Background: the rod of an electric cylinder carries the thrust from a nut carrier inside the barrel to a threaded end piece outside. The ball screw reaches into it.

- Carrier: female thread M28 x 1, 30 deep, with a stop at its floor
- End piece: male thread M25 x 1, 27 long; its shoulder lies 401 mm from the carrier's stop
- Two lined bushes, 28 mm bore, and a polyurethane wiper run on the outside
- A 23.6 mm plastic bush on the screw's tip slides inside, up to 362 mm from the carrier's stop, overrun included; the screw itself ends 4 mm further on
- 2,500 N push and pull, no side load; 380 mm between carrier and load at full reach
- Bare surface in a dry, dusty hall
- As light as practical; 2,000 a year

The screw has to run inside, so the rod is a tube, and drawn 304 tube of 28 x 2 needs no plating. Its 24 mm bore leaves 0.4 mm for the tip bush.

Both threads are cut straight into the tube. Under the M28 x 1 thread about 110 mm² remain, so 2,500 N gives 23 MPa. At the other end the M25 x 1 thread is cut inside and runs 29 mm deep, 2 mm past the end piece. Buckling is far off: with I = 13,900 mm⁴ over 380 mm, the Euler load is about 180 kN.

From 31 mm onward the outside is ground centreless to 27.95 mm, which gives the bushes 0.05 mm of play and the wiper a smooth face. The thread end has a 0.6 mm chamfer, the outer end 0.3 mm.

The part in build123d (millimetres):

```python
"""Rod."""

import math
from build123d import *

STROKE = 300
OVERTRAVEL = 2  # from each end of the stroke to its bumper
BARREL_L = 407
DRIVE_CAP_L = 36
FRONT_CAP_L = 34
SPIGOT_L = 4
BARREL_Y = DRIVE_CAP_L
FRONT_CAP_Y = BARREL_Y + BARREL_L
NUT_L = 38
NUT_FLANGE_L = 10
BUMPER_L = 12
BUMPER_SEAT = 3
FRONT_BUMPER_SEAT = 9
BUMPER_Y = DRIVE_CAP_L + SPIGOT_L - BUMPER_SEAT
CARRIER_Y = BUMPER_Y + BUMPER_L + OVERTRAVEL + NUT_FLANGE_L
CARRIER_L = FRONT_CAP_Y - SPIGOT_L + FRONT_BUMPER_SEAT - BUMPER_L - OVERTRAVEL - STROKE - CARRIER_Y
NUT_ROOM_L = NUT_L + 2
CARRIER_WEB = 3
ROD_D, ROD_BORE, ROD_PLAY = 28, 24, 0.05
ROD_Y = CARRIER_Y + NUT_ROOM_L + CARRIER_WEB
ROD_THREAD_L = CARRIER_Y + CARRIER_L - ROD_Y
ROD_SHOULDER_Y = FRONT_CAP_Y + FRONT_CAP_L + 37
ROD_END_BODY_L = 9
ROD_L = ROD_SHOULDER_Y - ROD_END_BODY_L - ROD_Y
PLUG_THREAD = 25
PLUG_L = 27


def chamfered(rows):
    """The (diameter, z) corners of a turned outline, with its chamfers cut."""
    points = []
    for k, (d, z, *chamfer_size) in enumerate(rows):
        if not any(chamfer_size):
            points.append((d, z))
            continue
        for other in (rows[k - 1], rows[(k + 1) % len(rows)]):
            part = chamfer_size[0] / math.hypot((other[0] - d) / 2, other[1] - z)
            points.append((d + (other[0] - d) * part, z + (other[1] - z) * part))
    return points


def half_section(rows):
    """A turned outline as a face to revolve about z."""
    return Face(Wire.make_polygon([(d / 2, 0, z) for d, z in chamfered(rows)]))


ROD_GROUND_D, ROD_GROUND_Z, ROD_SOCKET_Z, ROD_CHAMFERS = ROD_D - ROD_PLAY, ROD_THREAD_L + 1, ROD_L - PLUG_L - 2, (0.6, 0.3)

with BuildPart() as rod:
    revolve(half_section([(ROD_BORE, 0), (ROD_D, 0, ROD_CHAMFERS[0]), (ROD_D, ROD_GROUND_Z), (ROD_GROUND_D, ROD_GROUND_Z), (ROD_GROUND_D, ROD_L, ROD_CHAMFERS[1]),
                          (PLUG_THREAD, ROD_L), (PLUG_THREAD, ROD_SOCKET_Z), (ROD_BORE, ROD_SOCKET_Z)]), Axis.Z)

result = rod.part
```
